- Joins a robot's wrist to its forearm and carries three drive shafts; 300 a year.
- Datum: roll axis (x, y) and front face; depth counts backward, in mm.
- (0, 0): two flanged bearings, 24 OD, middles 12.7 apart.
- (27.05, −11.30) and (−21.60, 0): two flanged bearings each, 13 OD, rear flanges at depth 19; front flanges at 6 and 0.
- (26.84, −27.26): eccentric bush, 16 OD, depth 1.5 to 8; keyed from behind, locked from the −y edge.
- Bracket in front: M4 at (27.05, 7.20), 3 mm dowels 7 either side in y.
- Wrist: M4 at radius 45, at 45°, 135°, 225°; 3 mm dowels at (21, 35), (−21, −35).
- Forearm: socket 79 wide, 11.8 deep, open toward +y, window 71 × 40 behind, centred (2.5, −2.5). M4 screws at depth 6: x = ±11 through −y, y = 20 through both sides.
- Load: 24 N m roll; bending 7 N m from weight, 31 N m at the bend drive's peak (148 N at the gripper's pads, 212 mm ahead).

The three gear trains only run well if their shafts are parallel and correctly spaced. So all the bearing seats are in one piece, bored in one set-up. It is milled from 6061 plate.

The socket sets the main body: 78.9 mm square and 12 mm thick, with 0.05 mm play each side. It stands 0.2 mm proud of the forearm, so that the wrist seats on the plate alone. Its flanks help the four edge screws to carry the roll torque. On 12 mm alone, the bearings at x = −21.6 would have their middles 10 mm apart. A 68 × 37 mm boss therefore reaches 7 mm further back through the window, with 1.5 mm clearance, and makes that 17 mm.

A 3.5 mm recess in the boss brings the central pair to its 12.7 mm. A recess 6 mm deep in front sets back the bearing at x = 27.05. The bush's pocket ends at a floor with a 3.4 mm hole for its key. Screws to the wrist are countersunk, so the back seats flat.

CAD program (CadQuery, mm):

```python
"""Input plate. z runs back from the wrist centre: the front face lies at z = 77, so depth is z - 77."""

import math
import cadquery as cq

CENTRE = [(0, 0)]


def polar(radius, angle, about=(0, 0)):
    return (about[0] + radius * math.cos(math.radians(angle)), about[1] + radius * math.sin(math.radians(angle)))


def ring(radius, count, start=0, about=(0, 0)):
    return [polar(radius, start + 360 * k / count, about) for k in range(count)]


def centres(a, b):
    module, teeth_a, shift_a = a
    _, teeth_b, shift_b = b
    return module * ((teeth_a + teeth_b) / 2 + shift_a + shift_b)


FORE_MID = 150
EDGE = 0.3
DOWEL_FREE = 0.03
PITCH = {2: 0.4, 3: 0.5, 4: 0.7, 5: 0.8, 6: 1, 8: 1.25, 10: 1.5}
CLEAR = {2: 2.4, 3: 3.4, 4: 4.5, 5: 5.5, 6: 6.6, 8: 9, 10: 11}
# gears: module, teeth, shift
INPUT_PINION, ROLL_WHEEL = (0.3, 13, 0.4), (0.3, 92, -0.4)
ROLL_PINION, ROLL_BULL = (0.5, 13, 0.4), (0.5, 140, -0.4)
REAR_SUN = (0.3, 72, 0)
F695_OD, F695_FLANGE_D = 13, 15
F6802_OD, F6802_FLANGE_D = 24, 26
FORE_BACK = 192.5
WRIST_W = 86
WRIST_BACK = 77
INPUT_PLATE_W, INPUT_PLATE_BACK, INPUT_BOSS_BACK = 79, 89, 96
ROLL_INPUT_RECESS, REAR_BUSH_RECESS, SUN_RECESS = 6, 1.5, 3.5
INPUT_BOSS_AT, INPUT_BOSS_SIZE = (2.5, -2.5), (68, 37)  # it reaches through the forearm's end wall
ROLL_IDLER_ANGLE = -45
ROLL_IDLER = polar(centres(ROLL_PINION, ROLL_BULL), ROLL_IDLER_ANGLE)
BUSH_WALL = 1.5
BUSH_L = 6.5
BUSH_THROW = 0.3
BUSH_SET_Z = (53.5, 83)
BUSH_AT = polar(BUSH_THROW, ROLL_IDLER_ANGLE - 90, ROLL_IDLER)
INPUT_SPOTS = [(ROLL_IDLER[0], ROLL_IDLER[1] + centres(INPUT_PINION, ROLL_WHEEL)), (0, 0), (-centres(REAR_SUN, REAR_SUN), 0)]
BRACKET_SPOT, BRACKET_DOWELS = (0, 18.5), [(0, 11.5), (0, 25.5)]  # from the roll input
INPUT_PLATE_SPOTS = ring(45, 4, 45)[:3]
INPUT_PLATE_DOWELS = [(21, 35), (-21, -35)]
WRIST_SCREW_Z, WRIST_BACK_SCREW_X, WRIST_SIDE_SCREW_Y = 83, 11, 20


def pad(centre, length, width, radius, z0, z1):
    """A block from z0 to z1 with rounded upright edges."""
    return (
        cq.Workplane("XY", origin=(*centre, z0))
        .rect(length, width)
        .extrude(z1 - z0)
        .edges("|Z")
        .fillet(radius)
    )


def drill(spots, d, z0, z1, on="XY"):
    return cq.Workplane(on).workplane(offset=z0).pushPoints(spots).circle(d / 2).extrude(z1 - z0)


def seat(spots, d, mouth, end, on="XY", through=False):
    """A reamed or bored hole with a lead-in at its mouth, or at both ends."""
    lead = math.copysign(EDGE, end - mouth)
    far = [(d / 2, end - lead), (d / 2 + EDGE, end)] if through else [(d / 2, end)]
    bore = (
        cq.Workplane("XZ")
        .polyline([(0, mouth), (d / 2 + EDGE, mouth), (d / 2, mouth + lead), *far, (0, end)])
        .close()
        .revolve(360, (0, 0, 0), (0, 1, 0))
        .val()
    )
    return cq.Workplane(on).pushPoints(spots).eachpoint(lambda loc: bore.moved(loc), True)


def tap(spots, size, mouth, end, on="XY"):
    """A blind thread, with its core hole two pitches deeper."""
    floor = end + math.copysign(2 * PITCH[size], end - mouth)
    core = drill(spots, round(size - PITCH[size], 2), mouth, floor, on)
    return drill(spots, size, mouth, end, on).union(core)


def wrist_screw_plane(spot, out):
    """At the head of a screw that goes through the forearm's wall into the input plate's edge."""
    return cq.Plane((*spot, WRIST_SCREW_Z), (0, 0, 1), (*out, 0))


WRIST_SCREW_PLANES = [*(wrist_screw_plane((side * WRIST_BACK_SCREW_X, FORE_MID - FORE_BACK), (0, -1)) for side in (-1, 1)),
                      *(wrist_screw_plane((side * (FORE_BACK - FORE_MID), WRIST_SIDE_SCREW_Y), (side, 0)) for side in (-1, 1))]

BRACKET_PLANE = cq.Plane((*INPUT_SPOTS[0], 0), (1, 0, 0), (0, 0, 1))

plate = (
    pad((0, 0), INPUT_PLATE_W - 0.1, INPUT_PLATE_W - 0.1, 6.5, WRIST_BACK, INPUT_PLATE_BACK)
    .union(pad(INPUT_BOSS_AT, *INPUT_BOSS_SIZE, 9, INPUT_PLATE_BACK, INPUT_BOSS_BACK))
    .cut(drill(INPUT_SPOTS[:1], F695_FLANGE_D + 2, WRIST_BACK, WRIST_BACK + ROLL_INPUT_RECESS))
    .cut(seat(INPUT_SPOTS[:1], F695_OD, INPUT_BOSS_BACK, WRIST_BACK + ROLL_INPUT_RECESS))
    .cut(seat(INPUT_SPOTS[2:], F695_OD, WRIST_BACK, INPUT_BOSS_BACK, through=True))
    .cut(drill(CENTRE, F6802_FLANGE_D + 1, INPUT_BOSS_BACK, INPUT_BOSS_BACK - SUN_RECESS))
    .cut(seat(CENTRE, F6802_OD, WRIST_BACK, INPUT_BOSS_BACK - SUN_RECESS))
    .cut(tap([BRACKET_SPOT], 4, WRIST_BACK, WRIST_BACK + 10, BRACKET_PLANE))
    .cut(seat(BRACKET_DOWELS, 3 + DOWEL_FREE / 3, WRIST_BACK, WRIST_BACK + 6, BRACKET_PLANE))
    .cut(seat([BUSH_AT], F695_OD + 2 * BUSH_WALL, WRIST_BACK, WRIST_BACK + REAR_BUSH_RECESS + BUSH_L))
    .cut(drill([BUSH_AT], CLEAR[3], WRIST_BACK, INPUT_PLATE_BACK))
    .cut(drill([(BUSH_AT[0], BUSH_SET_Z[1])], 3, -BUSH_AT[1], WRIST_W / 2, "XZ"))
)

# clearance holes for ISO 10642 heads
plate = (
    plate.copyWorkplane(cq.Workplane("XY", origin=(0, 0, INPUT_PLATE_BACK)))
    .pushPoints(INPUT_PLATE_SPOTS)
    .cskHole(CLEAR[4], 2 * 1.12 * 4, 90)
)

plate = plate.cut(seat(INPUT_PLATE_DOWELS, 3 + DOWEL_FREE / 3, WRIST_BACK, INPUT_PLATE_BACK))
for plane in WRIST_SCREW_PLANES:
    plate = plate.cut(tap(CENTRE, 4, 0, -13, plane))

result = plate
```
